- Seals the joint between a servo motor's housing and its rear housing against hose water (IP65).
- Datum: the shaft's axis, seen along the shaft.
- Both castings are 82 mm wide there and reach 41 mm below the axis. Their flat top lies 50.5 mm above the axis, where a foam gasket crosses the joint.
- The sealing faces stand 0.8 mm apart. Four metal lands set that gap: they fill the corners beyond 30.5 mm sideways and up or down, the upper two ending at 40.5 mm.
- A round spigot of 75 mm passes through the middle. A 3 mm dowel sits 32 mm to one side and 45.6 mm up.
- The joint is opened only for repair; 2,500 a year.

The screws clamp metal, so the gasket only has to fill a fixed gap. NBR sheet of 1 mm in 0.8 mm is squeezed by 20%, however hard the screws are pulled.

It is one closed strip, 2.8 mm wide, cut on a steel-rule die. A flat strip suits this path better than an O-ring, because it has to step inward around four corners.

The strip follows the castings' edge, up to 0.6 mm inside it, and passes within the four lands with 0.2 mm to spare along their sides, and 0.08 mm at their corners, where the strip is rounded. The screws therefore stay on the wet side, and the gasket needs no holes. On the inside it clears the spigot by 0.1 mm at the sides, so the spigot also steadies it during assembly. Above the upper lands it widens again and runs round the dowel.

The top edge lies level with the flat top at 50.5 mm. There the foam gasket presses on its end and closes the corner where three parts meet.

CAD program (CadQuery, mm):

```python
"""Shield gasket."""

import cadquery as cq

FLANGE_W = 82
HALF = FLANGE_W / 2
DECK_Z = 50.5
REAR_SCREW_AT = 35.5
GASKET_T = 1
GASKET_W = 2.8
SHIELD_LAND_W = 10


def outline(points, thickness=GASKET_T):
    """A polygon through points (u, v, corner radius)."""
    piece = cq.Workplane("XY").polyline([(u, v) for u, v, _ in points]).close().extrude(thickness)
    for u, v, radius in points:
        piece = piece.edges(cq.selectors.NearestToPointSelector((u, v, thickness / 2))).fillet(radius)
    return piece


def mirrored(points):
    """Half an outline and its mirror image about the v axis."""
    return points + [(-u, v, radius) for u, v, radius in reversed(points)]


SHIELD_LAND_AT = REAR_SCREW_AT - SHIELD_LAND_W / 2


def shield_outline(inset=0):
    """Round the spigot, inside the four lands, and up to the deck's gasket."""
    side = HALF - 0.6 - inset
    inner = SHIELD_LAND_AT - 0.2 - inset
    over = SHIELD_LAND_AT + SHIELD_LAND_W + 0.2 + inset
    r = 0.5
    return mirrored([
        (inner, -side, 1),
        (inner, -inner, r),
        (side, -inner, 1),
        (side, inner, 1),
        (inner, inner, r),
        (inner, over, r),
        (side, over, 1),
        (side, DECK_Z - inset, r),
    ])


result = outline(shield_outline()).cut(outline(shield_outline(GASKET_W)))
```
